The hydraulic tank of a bank mower needs a floor that also fastens it to the machine. The tank holds 40 litres and weighs about 60 kg full. It tilts up to 55 degrees either way and shakes with the engine.

Origin: the outside of the tank's rear inboard corner; x forward, y outboard, in mm.
- The tank's 3 mm walls stand on the base, 434 long and 264 wide outside.
- The shelf below has M6 threads at (132, -16), (392, -16) and (-16, 219).
- Suction socket from below at (217, 132), spigot 42 diameter and 3 long.
- Drain socket from below at (217, 219), spigot 28 diameter and 3 long.
- Room: x from -33 to 442, y from -31 to 267.

Everything must be oil-tight. 60 a year.

The floor can be its own mounting flange, which saves separate feet. I let it reach 27 mm inboard of the tank for two screws, and add an ear at the outboard rear corner for the third. Three screws hold it, but they don't make a three-point seat: the plate lies on the shelf with its whole face, and the full tank's middle is about 41 mm outside the triangle between them. On a shelf that isn't quite flat, any gap under the front outboard corner must be shimmed before the screws are tightened.

Elsewhere it stands out only 1 mm from the walls, and stays inside the room given.

At 5 mm the S235 plate is thicker than the walls. The shelf carries the oil's weight, and the plate takes the tank's pull to the screws on a bank. The 3 mm spigots end inside it, so nothing stands up to trap oil. Their holes are 42.4 and 28.4 mm, which leaves 0.4 mm for fitting before welding. Screw holes are 6.6 mm.

It is a flat laser-cut part, welded to walls and sockets and coated with them.

CAD program (build123d, mm):

```python
"""Oil tank base. x runs forward and y outboard from the machine's own origin, in which the brief's datum lies at (1028, 126); z = 0 is halfway through the plate."""

import math
from collections import namedtuple
from build123d import *

RIGHT, LEFT = SIDES = (-1, 1)
CLEAR = {3: 3.4, 4: 4.5, 5: 5.5, 6: 6.6, 8: 9, 10: 11, 12: 13.5, 16: 17}
WELD_PLAY = 0.4  # on an opening that takes a welded tube or boss
SHELF_IN = 95
TANK_BASE_T = 5
TANK_Y = (126, 390)
TANK_FRONT = 1462
FUEL_L = 350
OIL_L = 434
Port = namedtuple("Port", "thread pitch outside pilot length")
SMALL_PORT = Port(20.955, 1.814, 32, 28, 16)
SUCTION_PORT = Port(33.249, 2.309, 48, 42, 20)
DRAIN_Y = 345
TANK_SCREWS = [(1160, 110), (1420, 110)]


def rounded(corners):
    """The closed line through (point, radius) corners."""
    edges, ends = [], []
    for k, (point, radius) in enumerate(corners):
        back, on = (corners[k - 1][0] - point).normalized(), (corners[(k + 1) % len(corners)][0] - point).normalized()
        half = math.acos(back.dot(on)) / 2
        reach = radius / math.tan(half) if radius else 0
        ends.append((point + back * reach, point + (back + on).normalized() * (radius / math.sin(half) - radius) if radius else None, point + on * reach))
    for k, (start, middle, end) in enumerate(ends):
        if (start - ends[k - 1][2]).length > 1e-6:
            edges.append(Edge.make_line(ends[k - 1][2], start))
        if middle is not None:
            edges.append(Edge.make_three_point_arc(start, middle, end))
    return Wire(edges)


def outline(points):
    """A face for a sketch, through (u, v) or (u, v, radius) corners."""
    return Face(rounded([(Vector(*p[:2]), p[2] if len(p) > 2 else 0) for p in points]))


def holes(points, diameter):
    """Cuts round holes out of the open sketch."""
    with Locations(*[p[:2] for p in points]):
        Circle(diameter / 2, mode=Mode.SUBTRACT)


def flat_plate(points, thickness, *hole_groups):
    """A flat piece about its middle plane, with groups of (places, diameter) holes."""
    with BuildPart() as plate:
        with BuildSketch():
            add(points if isinstance(points, Face) else outline(points))
            for places, diameter in hole_groups:
                holes(places, diameter)
        extrude(amount=thickness / 2, both=True)
    return plate.part


TANK_L = {RIGHT: FUEL_L, LEFT: OIL_L}


def tank_screws(side):
    return [(x, side * y) for x, y in TANK_SCREWS + [(TANK_FRONT - (OIL_L if side == LEFT else FUEL_L) - 16, 345)]]


def outlet(side):
    """In the middle of the tank's floor, which stays covered on a bank of 55 degrees either way until a fifth is left."""
    return TANK_FRONT - TANK_L[side] / 2, side * sum(TANK_Y) / 2


def drain(side):
    """Outboard of the chassis's side wall, over the open ground."""
    return outlet(side)[0], side * DRAIN_Y


side = LEFT

back, foot = TANK_FRONT - TANK_L[side], abs(tank_screws(side)[-1][1])
edge = [(back - 1, SHELF_IN + 4, 6), (TANK_FRONT + 1, SHELF_IN + 4, 6), (TANK_FRONT + 1, TANK_Y[1] + 1), (back - 30, TANK_Y[1] + 1, 6), (back - 30, foot - 25, 6), (back - 1, foot - 25, 6)]

result = flat_plate([(x, side * y, *r) for x, y, *r in edge], TANK_BASE_T, (tank_screws(side), CLEAR[6]),
                  ([outlet(side)], (SUCTION_PORT if side == LEFT else SMALL_PORT).pilot + WELD_PLAY), ([drain(side)], SMALL_PORT.pilot + WELD_PLAY))
```
